At the outer end of each motor mount on our quadcopter is a small bay with a speed controller in it. Please design the closure for that end.

The mount's end face is flat, 33 wide, and reaches 14 mm above and 14.5 mm below the hole's axis. The hole is threaded M20 x 1 through a 7 mm wall. Three motor leads loop out through it: they stay within a 16 mm circle and reach 11 mm past the face. Nothing stands in the way further out.

It has to keep water jets out, turn by hand once loosened, and weigh as little as possible, since it sits at the far end of the aircraft. Four per aircraft, 600 a year.

The leads decide the inside. A 16.5 mm bore passes their 16 mm circle, and the head is 14 mm long with a 1.5 mm crown, so there are 12.5 mm of room for a loop that reaches 11. The ends of the bore lie 0.25 mm from the circle of leads that shake with the motor, and sharp edges there would cut through their insulation, so both are rounded to 0.5 mm.

The part is round, so it is turned from 6061. Its M20 x 1 spigot is 7 mm long, as deep as the wall, with a relief under the head so that the 26 mm shoulder seats flat on the mount. Threadlocker in the thread closes it against jets. Use a medium grade: at some 8 N/mm² on 4.3 mm of full thread it holds about 20 N m, far more than fingers can give. A strap wrench on the head breaks the cap loose, and stays on until the cured residue no longer drags. The thread is cleaned and gets fresh threadlocker each time the cap goes back.

Behind the shoulder the bore opens to 23 mm. That recess takes about 6 g out of each cap and leaves a 1.5 mm wall.

Ten flutes, 0.6 mm deep, give fingers a grip. They leave 0.9 mm of wall at their deepest and stop 3 mm short of the shoulder, so the sealing rim stays whole.

The model, in build123d:

```python
"""End cap, stood upright: z is the hole's axis and points out of the mount, whose end face is z = 0."""

import math
from build123d import *

CAP_D, CAP_L, CAP_FLUTES, CAP_FLUTE_D, CAP_FLUTE_L, CAP_FLUTE_DEPTH = 26, 14, 10, 6, 11, 0.6
CAP_M = 20
CAP_THREAD = 7
CAP_BORE = 16.5
CAP_EDGE = 0.5  # rounds both ends of the bore, so that they don't chafe the leads
CAP_HOLLOW, CAP_WALL = 23, 1.5  # the head is hollow between its shoulder and its crown


def sin(angle):
    return math.sin(math.radians(angle))


def cos(angle):
    return math.cos(math.radians(angle))


def circle_of(d, count, start=45):
    return [(d / 2 * cos(start + 360 * k / count), d / 2 * sin(start + 360 * k / count)) for k in range(count)]


def outline(points, radius=0):
    """A polygon with rounded corners; a point may carry its own radius."""
    with BuildSketch() as shape:
        with BuildLine():
            Polyline(*[p[:2] for p in points], close=True)
        make_face()
        for p in points:
            if r := p[2] if len(p) > 2 else radius:
                fillet(shape.vertices().sort_by_distance((*p[:2], 0))[0], r)
    face = shape.sketch.face()
    return face if face.normal_at().Z > 0 else -face


def turned(profile):
    """A solid of revolution about z from (radius, z) corners."""
    with BuildPart() as part:
        with BuildSketch(Plane.XZ):
            add(outline(profile))
        revolve(axis=Axis.Z)
    return part.part


def drilled(plane, spots, d, depth, sink=0):
    """Holes into a plane that looks out of the piece, with a countersink if its diameter is given."""
    mouth = [(sink / 2, 0), (d / 2, (d - sink) / 2)] if sink else [(d / 2, 0)]
    tool = turned([(0, 0), *mouth, (d / 2, -depth), (0, -depth)])
    return [plane.location * Pos(u, v) * tool for u, v in spots]


def facing(z, way=1):
    """A level plane that looks up or down, with x kept; looking down, its second axis is -y."""
    return Plane((0, 0, z), x_dir=(1, 0, 0), z_dir=(0, 0, way))


def cap_profile():
    r, m = CAP_D / 2, CAP_M / 2
    return [(0, CAP_L), (r - 1.5, CAP_L), (r, CAP_L - 1.5), (r, 0), (m - 0.8, 0), (m - 0.8, -2), (m, -2), (m, 0.7 - CAP_THREAD), (m - 0.7, -CAP_THREAD), (CAP_BORE / 2, -CAP_THREAD, CAP_EDGE),
            (CAP_BORE / 2, CAP_WALL, CAP_EDGE), (CAP_HOLLOW / 2, CAP_WALL), (CAP_HOLLOW / 2, CAP_L - CAP_WALL), (0, CAP_L - CAP_WALL)]


def flute_spots():
    return circle_of(CAP_D + CAP_FLUTE_D - 2 * CAP_FLUTE_DEPTH, CAP_FLUTES, 0)


with BuildPart() as cap:
    add(turned(cap_profile()))
    add(drilled(facing(CAP_L), flute_spots(), CAP_FLUTE_D, CAP_FLUTE_L), mode=Mode.SUBTRACT)

result = cap.part
```
